Suction at -60 kPa must get from a soft tube, 4 mm outside and 2.5 mm inside, into the side of a screwdriver nozzle that holds screws of under 2 g. The nozzle has a flat seat 7 mm long and 6.2 mm wide, 6 mm from its axis, with an M3 thread through the 3.5 mm of wall to a 5 mm airway. A 4 mm bit turns and slides in that airway, so nothing may stand into it. The tube is pushed on by hand and stays put while the host moves. The joint has to be airtight; 300 a year.

The M3 thread leaves little room for air, so the bore decides the part: 1.5 mm straight through, with 0.45 mm of wall left at the thread's relief. I turn it from 303, which is strong enough at that wall and doesn't rust.

The threaded end is 3.5 mm long, just the thickness of the nozzle's wall, and stops flush with the airway, 0.5 mm from the bit. A 6 mm collar, 1.5 mm high, seats on the flat. It has two flats 5 mm across for a small spanner, and threadlocker seals the thread.

Outside, the stub is 8 mm long. Its nose starts at 2.2 mm, so the 2.5 mm tube finds its way on, and rises to a 3.2 mm barb. Behind the barb a 2.7 mm neck lets the tube close in again and hold.

The part in CadQuery (millimetres):

```python
"""Vacuum stub."""

import cadquery as cq

STUB_THREAD = 3
STUB_THREAD_L = 3.5
STUB_RELIEF = 1
STUB_COLLAR, STUB_COLLAR_L, STUB_D, STUB_L, STUB_BORE, STUB_FLATS = 6, 1.5, 3.6, 8, 1.5, 5
BARB_D, BARB_NOSE, BARB_NECK, BARB_L = 3.2, 2.2, 2.7, 2.5  # for 4 x 2.5 tube
CHAMFER = 0.3

BARB_NECK_AT = (STUB_L - 2 * BARB_L, STUB_L - BARB_L)


def stub_profile():
    """Half the section of the stub, as rows (diameter, z)."""
    root, barb = BARB_NECK_AT
    return [
        (STUB_BORE, -STUB_THREAD_L),
        (STUB_THREAD - 2 * CHAMFER, -STUB_THREAD_L),
        (STUB_THREAD, -STUB_THREAD_L + CHAMFER),
        (STUB_THREAD, -STUB_RELIEF),
        (STUB_THREAD - 0.6, -STUB_RELIEF),
        (STUB_THREAD - 0.6, 0),
        (STUB_COLLAR, 0),
        (STUB_COLLAR, STUB_COLLAR_L - CHAMFER),
        (STUB_COLLAR - 2 * CHAMFER, STUB_COLLAR_L),
        (STUB_D, STUB_COLLAR_L),
        (STUB_D, root),
        (BARB_NECK, root),
        (BARB_NECK, barb),
        (BARB_D, barb),
        (BARB_D, barb + 0.4),
        (BARB_NOSE, STUB_L),
        (STUB_BORE, STUB_L),
    ]


stub = (
    cq.Workplane("XZ")
    .polyline([(d / 2, z) for d, z in stub_profile()])
    .close()
    .revolve(360, (0, 0), (0, 1))
    # flats on the collar
    .intersect(cq.Workplane("XY").box(2 * STUB_COLLAR, STUB_FLATS, 4 * STUB_L))
)

result = stub
```
